- Job: stiffen the thin floor of a robot's hull across its width, and keep the battery from sliding fore and aft. One stands at each end of the battery.
- Datum: the battery's end face at the hull's middle, on the floor.
- Battery: 166 mm across the hull, 134 mm long, 63 mm high. It should have 0.4 mm of play and stand off the floor, which computers warm.
- Computer cards begin 4 mm beyond the battery's face.
- The floor hangs from the hull's sides, 292 mm apart; between its upturned flanges 288 mm are free.
- M3 screws come up through the floor 104 mm to each side of the middle, 9.6 mm inward from the plane of the battery's end face.
- Worst load: the robot's 245 N on one stone in mid-floor.
- Quantity: 40 a year.

An angle does both jobs: its upright stiffens the floor and stops the battery, and its foot slips under the battery and lifts it 2 mm off the warm floor. Extruded 6061-T6 angle of 20 × 20 × 2 mm is a stock size, so the part is only sawn to 282 mm, drilled in a jig, tumbled and anodised.

The upright is 2 mm thick. With the battery's 0.4 mm of play it takes 2.4 of the 4 mm before the computer cards.

If one rib carried the whole load alone, it would see 245 × 292 / 4 = 17.9 N m. The angle's section modulus is about 200 mm³, so that is 89 MPa, well below the alloy's yield of about 240. The two 3.4 mm holes are 12 mm from the heel and lie outside the battery's 166 mm, where a nut can be reached.

The part in build123d (millimetres):

```python
"""Floor rib. An angle, bonded and screwed across the tray. The two of them are also the battery's cradle, and keep it off the warm floor.
The origin is on the floor at the hull's middle, on the upright's outer face, 2.4 mm outside the battery's end face; +Y points under the battery."""

from build123d import *

CLEARANCE = {2.5: 2.9, 3: 3.4, 4: 4.5, 6: 6.6}
FLOOR_RIB, FLOOR_RIB_T, FLOOR_RIB_L, FLOOR_RIB_SCREW = 20, 2, 282, (104, 12)


def pair(spacing):
    return [Pos(i * spacing / 2, 0) for i in (-1, 1)]


def on(base, places):
    return [base * place for place in places]


def drilled(places, d, depth=None):
    with Locations(*places):
        Hole(d / 2, depth)


FLOOR_RIB_HOLES = on(Pos(0, FLOOR_RIB_SCREW[1]), pair(2 * FLOOR_RIB_SCREW[0]))

with BuildPart() as rib:
    with BuildSketch(Plane.YZ):
        Rectangle(FLOOR_RIB, FLOOR_RIB_T, align=Align.MIN)
        Rectangle(FLOOR_RIB_T, FLOOR_RIB, align=Align.MIN)
    extrude(amount=FLOOR_RIB_L / 2, both=True)
    drilled(FLOOR_RIB_HOLES, CLEARANCE[3])

result = rib.part
```
